Each bottom corner of a wheeled press cabinet needs a part that joins its caster to the tube frame. Take the cabinet's outer corner as datum.

Above the part stands a 40 mm square post, right in the corner, and from it a 40 mm wide rail runs along each outer face. Below it sits a caster with a 90 mm square plate. The plate's centre is 60 mm in from both faces, and its four M8 bolts stand on a 70 mm square and reach 11 mm past the plate. The wheel trails 52 mm from the swivel axis, in any direction.

Machine, tool and fixture weigh 345 kg. About to tip, they rest on two casters: 345 × 9.81 / 2 = 1,690 N each. The part may not stand out past the cabinet's faces, where people walk. We need 200 a year.

Three of the four caster bolts come up under the post or a rail, where no nut can be reached. The threads must therefore be in the part itself, which makes it a thick plate: S235, laser cut, tapped M8 and welded under the corner.

At 20 mm thick it takes the full 11 mm of bolt and leaves 9 mm above, so a bolt can't push against the tube.

The caster's centre lies 20 mm inside the rails, and the wheel can trail 52 mm further in. That bends the pad by 1,690 × 72 = 122 N·m, or 15 MPa on a section 120 mm wide.

A 120 mm square puts the caster in the middle with 15 mm of plate round it, and gives each rail 80 mm to be welded along beyond the post. The corners have the 4 mm radius of the tube. Tumbling takes off the sharp laser edge before coating.

CAD program (build123d, mm):

```python
"""Corner pad. Its origin is the middle of its underside, 60 mm in from both outer faces of the cabinet; z points up."""

from build123d import *

UP, DOWN = (0, 0, 1), (0, 0, -1)
RIGHT = (1, 0, 0)
TUBE_R = 4
CASTER_HOLES = 70
PAD, PAD_T = 120, 20


def corners(w, d, z=0, x=0, y=0):
    return [(x + a * w / 2, y + b * d / 2, z) for a, b in ((1, 1), (-1, 1), (-1, -1), (1, -1))]


def seat(point, normal):
    """A place on a face: z along the normal, and y upward if the face is upright."""
    across = Vector(UP).cross(Vector(normal)) if abs(normal[2]) < 1 else Vector(RIGHT)
    return Plane(origin=point, x_dir=across, z_dir=normal).location


def seats(points, normal=UP, on=(Location(),)):
    return [base * seat(p, normal) for base in on for p in points]


def drill(points, normal, d, depth):
    """Holes into the face that has this normal."""
    with Locations(*seats(points, normal)):
        Cylinder(d / 2, depth, align=(Align.CENTER, Align.CENTER, Align.MAX), mode=Mode.SUBTRACT)


def outline(points):
    """A polygon; a third number rounds that corner."""
    with BuildSketch() as sketch:
        area = sum(a[0] * b[1] - b[0] * a[1] for a, b in zip(points, [*points[1:], points[0]]))
        Polygon(*[p[:2] for p in (points if area > 0 else points[::-1])], align=None)
        for p in points:
            if len(p) > 2:
                fillet(sketch.vertices().sort_by_distance((p[0], p[1], 0))[0], p[2])
    return sketch.sketch


def rounded(w, h, r, u=0, v=0):
    return outline([(a, b, r) for a, b, _ in corners(w, h, x=u, y=v)])


def along_z(section, span, mode=Mode.ADD):
    extrude(Plane.XY.offset(span[0]) * section, span[1] - span[0], dir=UP, mode=mode)


with BuildPart() as part:
    along_z(rounded(PAD, PAD, TUBE_R), (0, PAD_T))
    drill(corners(CASTER_HOLES, CASTER_HOLES), DOWN, 8, PAD_T)

result = part.part
```
